A servo's output shaft with its wheel, 20,000 a year at modest cost. Heights are from the servo's underside.

- Bearings: 4 x 8 x 3 at 20.3 to 23.3; 6 x 10 x 3 at 34.5 to 37.5. An O-ring, 5.7 mm inside as fitted, lies at 38.2 and is passed over the top end.
- Drive: steel pinion, 13 teeth, module 0.4, shift +0.3, at 10.4 mm, teeth from 29.3 to 32.4; ratio 3.
- On that axis also turn wheels of 15.7 mm (up to 24.9) and 13.7 mm (from 32.4).
- Horn: 25-tooth spline, 5.9 mm over, 5.3 at the root, up to 42.6, with an M2.5 screw.
- Sensor: a springy blade 1.54 mm wide enters from below to 19.8. At mid-travel its flats lie along the line to the pinion's axis.
- Fixed ribs, from 32.4 up and 5.4 mm off the axis, must stop it at 90 degrees each way. Their stop faces stand 1 mm past the axis, on the pinion's side.
- Loads: 0.43 N m; 53 N sideways at 47.6. Oil and splashes.

Spline, stop and blade slot on one shaft would take many cuts from bar, so I mould the piece in 420 stainless, which hardens and resists corrosion. The 39 teeth are hobbed for close backlash, and both journals are ground, 0.005 mm under their bearings' bores.

The wheel is 2.8 mm wide with a 1.4 mm web, recessed from below to save mass. A lug of 2 x 2 mm stands on it at a radius of 6.1 mm and meets the ribs.

The seal must slide on without being cut. The spline's tip starts at 5.4 mm, below the ring's 5.7 mm, and a second 20 degree cone leads up to the 6 mm journal with a rounded edge. The spline's grooves run out in that cone and leave no ledge.

The blade's slot is 1.5 mm wide, so it springs without play, with a flared mouth. The M2.5 thread is 6 mm deep.

The model, in FreeCAD:

```python
"""Output gear."""

import math
import FreeCAD as App
import Part
from FreeCAD import Vector

DECK = 23.3
LEAD_IN = 0.3
TOWER_DRAFT = 5
STOP_R = 6.1
STOP_W = 2
STOP_H = 1.9
STAGES = [(0.3, 12, 51, 0.4, 0.02), (0.3, 14, 50, 0.25, 0.02), (0.4, 15, 33, 0.35, 0.01), (0.4, 13, 39, 0.3, 0.01)]
PRESSURE_ANGLE = 20
EDGE = 0.15
LOWER_BEARING, UPPER_BEARING, UPPER_BEARING_Z = (4, 8, 3), (6, 10, 3), 34.5  # MR84ZZ and MR106ZZ
JOURNAL_PLAY, OUTPUT_FLOAT = 0.005, 0.15  # the shaft slides into both bearings (g5)
OUTPUT_WHEEL_Z, OUTPUT_WHEEL_H, OUTPUT_WEB_H, OUTPUT_RIM_D = 29.2, 2.8, 1.4, 12
SHAFT_END_Z, LOWER_SHOULDER_D, UPPER_SHOULDER_D = 18.3, 4.6, 6.5
SLOT_W, SLOT_H, SLOT_LEAD_IN = 1.5, 1.8, 0.4  # takes the blade of the potentiometer
SPLINE_TEETH, SPLINE_D, SPLINE_ROOT_D, SPLINE_Z, SPLINE_H = 25, 5.9, 5.3, 39.1, 3.5  # Futaba 25-tooth spline
SEAL_LEAD_ANGLE, SEAL_LEAD_R = 20, 0.5  # lead-ins for the shaft seal (ISO 3601-2) and the blend into the journal
JOURNAL_LEAD_L, SPLINE_LEAD_L = 1, 0.7  # each ends inside the bore of the seal as it lies in its gland
HORN_SCREW_D = 2.5
HORN_THREAD_H = 6
HORN_CORE_D = 2.05
HORN_CORE_H = 8
HORN_TURN = 16


def polar(radius, angle, z=0):
    return Vector(radius * math.cos(math.radians(angle)), radius * math.sin(math.radians(angle)), z)


def tan(angle):
    return math.tan(math.radians(angle))


def wheel(stage):
    module, _, teeth, shift, backlash = STAGES[stage]
    return module, teeth, -shift, backlash


def tip_d(module, teeth, shift):
    return module * (teeth + 2 + 2 * shift)


def involute(module, teeth, shift, backlash, z):
    """A spur gear's outline, with a tooth on +x."""
    pressure, pitch_r = math.radians(PRESSURE_ANGLE), module * teeth / 2
    base_r, tip_r = pitch_r * math.cos(pressure), tip_d(module, teeth, shift) / 2
    root_r = tip_r - 2.25 * module
    foot_r = max(base_r, root_r)
    thickness = module * (math.pi / 2 + 2 * shift * math.tan(pressure)) - backlash

    def half(r):
        roll = math.acos(min(base_r / r, 1))
        return math.degrees(thickness / (2 * pitch_r) + math.tan(pressure) - pressure - math.tan(roll) + roll)

    def arc(points):
        return Part.Arc(*points).toShape()

    step, flank = 360 / teeth, (foot_r, foot_r + 0.4 * (tip_r - foot_r), tip_r)
    half_root = half(foot_r)
    edges = []
    for at in (k * step for k in range(teeth)):
        if foot_r > root_r:
            edges.append(Part.LineSegment(polar(root_r, at - half_root, z), polar(foot_r, at - half_root, z)).toShape())
        edges.append(arc([polar(r, at - half(r), z) for r in flank]))
        edges.append(arc([polar(tip_r, at + side * half(tip_r), z) for side in (-1, 0, 1)]))
        edges.append(arc([polar(r, at + half(r), z) for r in reversed(flank)]))
        if foot_r > root_r:
            edges.append(Part.LineSegment(polar(foot_r, at + half_root, z), polar(root_r, at + half_root, z)).toShape())
        edges.append(arc([polar(root_r, at + a, z) for a in (half_root, step / 2, step - half_root)]))
    return Part.Face(Part.Wire(edges))


def spline(z, turn=0.0):
    """The 25 serrations of the output."""
    step = 360 / SPLINE_TEETH
    corners = ((SPLINE_ROOT_D, -0.4), (SPLINE_D, -0.1), (SPLINE_D, 0.1), (SPLINE_ROOT_D, 0.4))
    points = [polar(d / 2, turn + (k + part) * step, z) for k in range(SPLINE_TEETH) for d, part in corners]
    return Part.Face(Part.makePolygon(points + points[:1]))


def output_gear_blank():
    """Wheel, shaft, stop lug and spline in one."""
    wheel_top, shoulder_z = OUTPUT_WHEEL_Z + OUTPUT_WHEEL_H, UPPER_BEARING_Z - OUTPUT_FLOAT
    spline_top = SPLINE_Z + SPLINE_H
    lower_r, upper_r = [(bearing[0] - JOURNAL_PLAY) / 2 for bearing in (LOWER_BEARING, UPPER_BEARING)]
    lead_slope = tan(SEAL_LEAD_ANGLE)
    lead_end_r = upper_r - JOURNAL_LEAD_L * lead_slope

    gear = involute(*wheel(3), OUTPUT_WHEEL_Z).extrude(Vector(0, 0, OUTPUT_WHEEL_H))
    recess_h = OUTPUT_WHEEL_H - OUTPUT_WEB_H
    gear = gear.cut(Part.makeCone(OUTPUT_RIM_D / 2, OUTPUT_RIM_D / 2 - recess_h * tan(TOWER_DRAFT), recess_h, Vector(0, 0, OUTPUT_WHEEL_Z)))

    # The upper journal ends in the seal's lead-in, and the spline's grooves run out in that cone, so that they leave no ledge
    blend_l = SEAL_LEAD_R * tan(SEAL_LEAD_ANGLE / 2)
    blend_z = SPLINE_Z - blend_l
    blend = [Vector(upper_r - SEAL_LEAD_R + SEAL_LEAD_R * math.cos(math.radians(a)), 0, blend_z + SEAL_LEAD_R * math.sin(math.radians(a)))
             for a in (0, SEAL_LEAD_ANGLE / 2, SEAL_LEAD_ANGLE)]
    outline = [blend[2]] + [Vector(r, 0, z) for r, z in (
        (lead_end_r, SPLINE_Z + JOURNAL_LEAD_L), (0, SPLINE_Z + JOURNAL_LEAD_L),
        (0, SHAFT_END_Z), (LOWER_BEARING[0] / 2 - LEAD_IN, SHAFT_END_Z), (lower_r, SHAFT_END_Z + LEAD_IN), (lower_r, DECK), (LOWER_SHOULDER_D / 2, DECK),
        (LOWER_SHOULDER_D / 2 + 0.1, wheel_top - OUTPUT_WEB_H), (UPPER_SHOULDER_D / 2 + 0.05, wheel_top), (UPPER_SHOULDER_D / 2, shoulder_z), (upper_r, shoulder_z),
    )] + [blend[0]]
    profile = Part.Wire(Part.makePolygon(outline).Edges + [Part.Arc(*blend).toShape()])
    shaft = Part.Face(profile).revolve(Vector(0, 0, 0), Vector(0, 0, 1), 360)
    gear = gear.fuse(shaft).removeSplitter()
    gear = gear.fuse(spline(SPLINE_Z, turn=HORN_TURN).extrude(Vector(0, 0, SPLINE_H))).removeSplitter()

    # Lead-in on the spline's tip, for the seal and the horn; tumbling rounds its edges
    corners = [Vector(SPLINE_D / 2 + x, 0, spline_top + z) for x, z in ((EDGE, 0), (-SPLINE_LEAD_L * lead_slope, 0), (EDGE, -SPLINE_LEAD_L - EDGE / lead_slope))]
    gear = gear.cut(Part.Face(Part.makePolygon(corners + corners[:1])).revolve(Vector(0, 0, 0), Vector(0, 0, 1), 360))

    stop = Part.makeBox(STOP_W, STOP_W, STOP_H, Vector(STOP_R - STOP_W / 2, -STOP_W / 2, wheel_top))
    stop = stop.makeFillet(0.3, [e for e in stop.Edges if e.BoundBox.ZLength > STOP_H / 2])
    gear = gear.fuse(stop).removeSplitter()

    # Slot for the potentiometer's blade; its mouth turns a blade that is up to 20 degrees off
    mouth = SLOT_W / 2 + SLOT_LEAD_IN
    corners = [Vector(-LOWER_BEARING[0], y, SHAFT_END_Z + z) for y, z in (
        (-mouth, 0), (mouth, 0), (SLOT_W / 2, SLOT_LEAD_IN), (SLOT_W / 2, SLOT_H), (-SLOT_W / 2, SLOT_H), (-SLOT_W / 2, SLOT_LEAD_IN))]
    gear = gear.cut(Part.Face(Part.makePolygon(corners + corners[:1])).extrude(Vector(2 * LOWER_BEARING[0], 0, 0)))
    return gear.cut(Part.makeCylinder(HORN_CORE_D / 2, HORN_CORE_H, Vector(0, 0, spline_top - HORN_CORE_H)))


gear = output_gear_blank()
gear = gear.cut(Part.makeCylinder(HORN_SCREW_D / 2, HORN_THREAD_H, Vector(0, 0, SPLINE_Z + SPLINE_H - HORN_THREAD_H)))

result = gear.removeSplitter()
Part.show(result)
```
